Seat between a hand-set wing nut and the return spring of a treadle lever.

- Spring: 15.5 mm outside, 11.5 mm bore, 2 mm wire; it pushes with up to 220 N.
- An M6 rod runs through the middle, and the seat must slide along it freely.
- The wing nut's round face is only 11 mm across, smaller than the spring's bore.
- The mechanic turns the nut under load, so the spring's end must stay square and must not catch on the wings.
- Nothing else comes within 5 mm of the spring's outer end.
- Surroundings: indoor, oily, with lint.
- Quantity: 30,000 a year.

The nut's face would pass inside the spring and leave it hanging on the wings, so the seat has to bridge from 11 mm out to the coils. A flat washer would do that but would leave the spring's end open to the wings and to lint. I draw a shallow cup instead, from 0.8 mm DC01 sheet, zinc plated.

The cup is 18.6 mm inside and 6.5 mm high, so it hoods the last coils with room round them. The inside corner radius of 1.6 mm, twice the sheet, draws easily and leaves a flat floor 15.4 mm across for the wire to sit on.

The floor is bent only between the nut's edge and the coil's mean radius, 1.25 mm apart: about 75 MPa at 220 N. The 6.6 mm hole is pierced after drawing, so it stays round and runs freely on the rod.

CAD program (FreeCAD, mm):

```python
"""Spring cup."""

import FreeCAD as App
import Part
from FreeCAD import Vector

CLEAR = {4: 4.5, 5: 5.5, 6: 6.6, 10: 11}
CUP_T, CUP_BORE, CUP_H, CUP_CORNER = 0.8, 9.3, 6.5, 1.6


def round_top(body, radius):
    """Fillet the top rim of an upright cylinder."""
    top = body.BoundBox.ZMax
    rim = [e for e in body.Edges if e.CenterOfMass.z > top - 0.01]
    return body.makeFillet(radius, rim)


def cup(bore, height, thickness, corner):
    """A drawn cup with its mouth at z = 0."""
    outside = round_top(Part.makeCylinder(bore + thickness, height), corner + thickness)
    inside = round_top(Part.makeCylinder(bore, height - thickness), corner)
    return outside.cut(inside)


hole = Part.makeCylinder(CLEAR[6] / 2, CUP_H + 2, Vector(0, 0, -1))
seat = cup(CUP_BORE, CUP_H, CUP_T, CUP_CORNER).cut(hole)

result = seat
Part.show(result)
```
